This panel closes the timer opening in the end face of a bag sealer and carries the timer. The board behind it is at mains voltage, so nothing conducting may pass through. Datum: the time knob's axis on the end face, u across, v up, in mm.

- Body: opening 71 × 61 centred at v 13.5; M4 threads at (±38, −25.5) and (0, 63). The face is flat over a width of 92 up to v 49, narrowing to 20 at v 85; a step juts out below v −31.5.
- Board: 68 × 58 centred at v 14, its face 10 behind the end face, on 2.9 mm tapping screws at u ±29.5, v −10.5 and 38.5.
- Through the front: a 6 mm plastic shaft at (0, 0) and an 8 mm lamp at (0, 30.5).
- A 1 mm scale plate, about 76 × 72, lies on the front round both, with its edges guarded.

Dry room, 10,000 a year.

Insulation comes first: the panel is ABS of grade V0, injection-moulded, and its only openings over the board are 6.5 mm for the shaft and 8.2 mm for the lamp.

It is 90 mm wide and 102 mm high, tapering at the top with the body's face, and laps the opening on every side. The plate is 5 mm thick at the rim. A recess 2.5 mm deep takes the scale plate below the rim, which guards its edges. The floor left there is 2.5 mm.

Where the thick rim is wide, pockets core it from behind, so it does not sink. The top screw has one on each side, 2.5 mm deep, at u −19 to −7 and 7 to 19: with only one of them, the other side would be a solid 5 mm and would sink. Four hollow posts, 10 mm long, hold the board at its distance and take the tapping screws. A collar 11 mm across and 2 mm high surrounds the lamp and locates the scale.

The three M4 holes are countersunk. Their seats are 9.4 mm across, because the cone of an ISO 7046 head measures up to that at its sharp edge: in a seat of 7.7 mm it would stand up to 0.85 mm proud. The lower two seats run 0.4 mm into the rounding of the rim, where their edge dips by less than 0.1 mm. Posts, pockets and edges all have draft along one direction, so the mould needs no slides.

CAD program (CadQuery, mm):

```python
"""Control panel."""

import cadquery as cq

LAMP_V = 30.5
LAMP_D = 8
PANEL_T = 5
PANEL_FLOOR = 2.5
COLLAR_D = 11
COLLAR_H = 2
PANEL_SCREWS = [(-38, -25.5), (38, -25.5), (0, 63)]
BOARD_V = 14
BOARD_GAP = 10
BOARD_SCREWS = [(u, BOARD_V + v) for u in (-29.5, 29.5) for v in (-24.5, 24.5)]


def mirrored(half):
    """The corners (x, y, radius) of one side, followed by those of the other."""
    return half + [(-x, *rest) for x, *rest in reversed(half)]


def outline(corners):
    """A polygon through corners (x, y, radius)."""
    points = [(x, y) for x, y, _ in corners]
    face = cq.Sketch().polygon(points + points[:1])
    for x, y, radius in corners:
        face = face.reset().vertices(cq.selectors.NearestToPointSelector((x, y, 0))).fillet(radius)
    return face.reset()


def prism(corners, z, length, taper):
    """A section, given by its corners, drawn up from height z."""
    return cq.Workplane("XY", origin=(0, 0, z)).placeSketch(outline(corners)).extrude(length, taper=taper)


def cones(points, z, r1, r2, height):
    """Upright cones at the points, from radius r1 at height z to r2 at the top."""
    return (
        cq.Workplane("XY", origin=(0, 0, z))
        .pushPoints(points)
        .eachpoint(lambda loc: cq.Solid.makeCone(r1, r2, height).moved(loc))
    )


def countersink(body, points, z, d, head):
    """Cut the seats of countersunk screws whose heads lie flush at height z."""
    depth = (head - d) / 2
    return (
        body
        .cut(cones(points, z - depth, d / 2, head / 2, depth))
        .cut(cones(points, z - 10, d / 2, d / 2 + 0.1, 10))
    )


PANEL_OUTLINE = mirrored([(45, -31, 5), (42.5, 41, 8), (6, 71, 6)])
RECESS = mirrored([(38.5, -20, 1.5), (37.5, 37, 1.5), (18, 53, 1.5)])
PANEL_POCKETS = [
    mirrored([(31, -28.5, 1), (31, -22.5, 1)]),
    [(19, 55.5, 0.6), (7, 65.5, 0.6), (7, 55.5, 1)],  # one on each side of the top screw
    [(-7, 55.5, 1), (-7, 65.5, 0.6), (-19, 55.5, 0.6)],
]

panel = prism(PANEL_OUTLINE, 0, PANEL_T, taper=1.5).faces(">Z").edges().fillet(1.2)
panel = panel.cut(prism(RECESS, PANEL_FLOOR, PANEL_T, taper=-5))
for pocket in PANEL_POCKETS:
    panel = panel.cut(prism(pocket, 0, PANEL_T - PANEL_FLOOR, taper=2))  # cored from behind

panel = (
    panel
    .union(cones(BOARD_SCREWS, -BOARD_GAP, 3, 3.15, BOARD_GAP))
    .cut(cones(BOARD_SCREWS, -BOARD_GAP, 1.25, 1.1, BOARD_GAP))
    .union(cones([(0, LAMP_V)], PANEL_FLOOR, COLLAR_D / 2, COLLAR_D / 2 - 0.2, COLLAR_H))
)
for v, d in ((0, 6.5), (LAMP_V, LAMP_D + 0.2)):
    panel = panel.cut(cones([(0, v)], 0, d / 2, d / 2 + 0.1, PANEL_T))
panel = countersink(panel, PANEL_SCREWS, PANEL_T, 4.3, 9.4)

result = panel
```
